In a robot's forearm, a small gear drives a bevel pinion some way ahead through this part, at up to 5,100 rpm and 1.4 N m. Positions count forward from the front face of its ball bearing, 8 x 19 x 6. Behind the bearing, a wall of its bracket stands at -7. The gear has a 9.98 bore with a 3 mm keyway and sits from 1.5 to 12. A 12 mm lip seal, fitted from the front, runs at 14.5 to 17.5 and keeps the grease in. A coupling with a 10.03 keyed bore grips from 132, and the pinion's tail stands in it at 142, but may move 0.3 closer when it is shimmed. Between 117 and 125 the corner of a motor flange comes to 6.1 from the axis. Yearly need: 1,500.

Torque hardly matters here: 1.4 N m gives 16 x 1,400 / (π x 10³) = 7 MPa. The seal and the neighbours set the shape. I start from hardened, ground 12 mm bar, so the seal runs on the bar's own surface and no grinding is left to do.

The rear is turned to 8.01 for a light press in the bearing, then to 10 for the gear, which is 0.02 tight and keyed as well. The rear end, at -6.7, stays 0.3 clear of the bracket's wall. From 114 on, the shaft is 10 again. This fits the coupling and leaves 1.1 mm at the motor's corner, where 12 would leave only 0.1. A slim cone at that step leads the seal's lip on. The front end stops at 141.3, which is 0.7 short of the pinion's tail and leaves 0.4 when the shim brings it closer. Both key seats take 3 x 10 keys. Between its supports the shaft whirls far above its running speed.

CAD program (CadQuery, mm):

```python
"""Drive shaft. z runs forward along its axis, and the front face of its ball bearing is at z = 333."""

import math
import cadquery as cq

EDGE = 0.4  # chamfer on turned edges

PINION_TAIL = 13
WRIST_FACE = 488
J6_SEAT_X = 319
J6_BRACKET = 14
SHAFT_BEARING_AT = J6_SEAT_X + J6_BRACKET

# a cone of 20 degrees, over which a lip seal slides on
LED_IN = 0.7
LED_IN_LENGTH = round(LED_IN / math.tan(math.radians(20)), 1)

J6_GEAR_X = J6_SEAT_X + 26
DRIVE_KEYS = (J6_SEAT_X + 20.5, 468)
DRIVE_END_ROOM = 0.7  # between the J6 drive shaft and its pinion, which moves with its shim
DRIVE_SHAFT_END = WRIST_FACE - PINION_TAIL - DRIVE_END_ROOM
DRIVE_SHAFT_START = SHAFT_BEARING_AT - 6.7

# half section: (radius, z)
DRIVE_SHAFT = [
    (0, DRIVE_SHAFT_START),
    (8.01 / 2 - EDGE, DRIVE_SHAFT_START),
    (8.01 / 2, DRIVE_SHAFT_START + EDGE),
    (8.01 / 2, SHAFT_BEARING_AT),
    (5 - EDGE, SHAFT_BEARING_AT),
    (5, SHAFT_BEARING_AT + EDGE),
    (5, J6_GEAR_X),
    (6 - EDGE, J6_GEAR_X),
    (6, J6_GEAR_X + EDGE),
    (6, 447 - LED_IN_LENGTH),
    (6 - LED_IN, 447),
    (5, 447),
    (5, DRIVE_SHAFT_END - EDGE),
    (5 - EDGE, DRIVE_SHAFT_END),
    (0, DRIVE_SHAFT_END),
]

shaft = cq.Workplane("XZ").polyline(DRIVE_SHAFT).close().revolve(360, (0, 0), (0, 1))

# Seats for DIN 6885 A keys, 10 long
key = 3
key_seats = (
    cq.Workplane("YZ", origin=(10 / 2 - 0.6 * key, 0, 0))
    .pushPoints([(0, z) for z in DRIVE_KEYS])
    .slot2D(10, key, 90)
    .extrude(key)
)

result = shaft.cut(key_seats)
```
